- The axle for a welding wire spool on a robot. It is fixed to an upright steel plate, 10 thick, and the spool turns on it.
- Spool: bore 50.5, width 100 to 103, 21 kg when full.
- Datum: the spool's inner face, which must run clear of the upright.
- A friction brake presses on the spool's outer face. Its disc must slide but not turn, and has a keyed hole 18.3 x 24.3. The disc's hub reaches into the spool's bore, back to 86.5 mm, and moves 4 mm outward.
- The brake's spring pushes outward with 80 N on a washer 114.5 mm from the datum. The washer's nut must not take any of the brake's drag.
- Spools are changed by hand, often.
- 300 a year.

One turned piece can locate the spool, guide the brake and hold the spring. The load is small: 206 N at mid-width bends the 50 mm journal with 206 x 50 / 12270 = 0.8 MPa. 6061 is ample and saves weight on the robot.

A collar, 80 across and 10 thick, stands against the upright and keeps the spool off it. Three M8 threads on a 36 circle take screws from behind. The journal is 50, half a millimetre under the bore, and 80 long. It stops there because the brake's hub comes in to 86.5.

The nose beyond is 24 in diameter with two milled flats, 18 apart. They fit the disc's keyed hole with 0.3 play, so it slides and can't turn.

The nose ends at 114.5. The washer is tightened against that end by a stud in an M10 thread, so the nut is locked on solid metal and feels only the spring. A chamfer at the journal's end helps the spool on.

CAD program (CadQuery, mm):

```python
"""Spindle. z = 0 is the collar's back, on the upright, and z points outward; the datum, the spool's inner face, lies at z = 10."""

import cadquery as cq

PITCH = {8: 1.25, 10: 1.5}

SPOOL_W = 100
SPOOL_BORE = 50.5
COLLAR_T, SPINDLE_CIRCLE = 10, 36
FELT_GAP = 4.5
DISC_T = 6
CUP_L = 18
BRAKE_LIFT = 4
SPRING_FITTED = CUP_L + BRAKE_LIFT
SPINDLE_NOSE = 24
NOSE_FLATS = 18
STUD_SEAT = 20
SPRING_Z = SPOOL_W + FELT_GAP - CUP_L + DISC_T
JOURNAL_END, SPINDLE_L = COLLAR_T + 80, COLLAR_T + SPRING_Z + SPRING_FITTED

# (diameter, level)
SPINDLE = [
    (0, 0), (79, 0), (80, 0.5), (80, COLLAR_T),
    (SPOOL_BORE - 0.5, COLLAR_T), (SPOOL_BORE - 0.5, JOURNAL_END - 1), (SPOOL_BORE - 2.5, JOURNAL_END),
    (SPINDLE_NOSE, JOURNAL_END), (SPINDLE_NOSE, SPINDLE_L - 1), (SPINDLE_NOSE - 2, SPINDLE_L), (0, SPINDLE_L),
]

spindle = (
    cq.Workplane("XZ")
    .polyline([(d / 2, z) for d, z in SPINDLE])
    .close()
    .revolve(360, (0, 0), (0, 1))
)

# flats on the nose
flat_z = JOURNAL_END + 2
flat_w = 25 - NOSE_FLATS / 2
flat_x = (25 + NOSE_FLATS / 2) / 2
flats = (
    cq.Workplane("XY", origin=(0, 0, flat_z))
    .pushPoints([(-flat_x, 0), (flat_x, 0)])
    .rect(flat_w, 36)
    .extrude(SPINDLE_L - flat_z + 3)
)
spindle = spindle.cut(flats)

# tapped holes for the posts, each with its core drilled three pitches deeper
back = cq.Workplane("XY")
posts = back.polarArray(SPINDLE_CIRCLE / 2, 90, 360, 3).circle(8 / 2).extrude(17)
post_cores = (
    back.polarArray(SPINDLE_CIRCLE / 2, 90, 360, 3)
    .circle((8 - PITCH[8]) / 2)
    .extrude(17 + 3 * PITCH[8])
)
spindle = spindle.cut(posts).cut(post_cores)

# tapped hole for the brake's stud
nose = cq.Workplane("XY", origin=(0, 0, SPINDLE_L))
brake = nose.circle(10 / 2).extrude(-(STUD_SEAT + 2))
brake_core = nose.circle((10 - PITCH[10]) / 2).extrude(-(STUD_SEAT + 2 + 3 * PITCH[10]))
spindle = spindle.cut(brake).cut(brake_core)

result = spindle
```
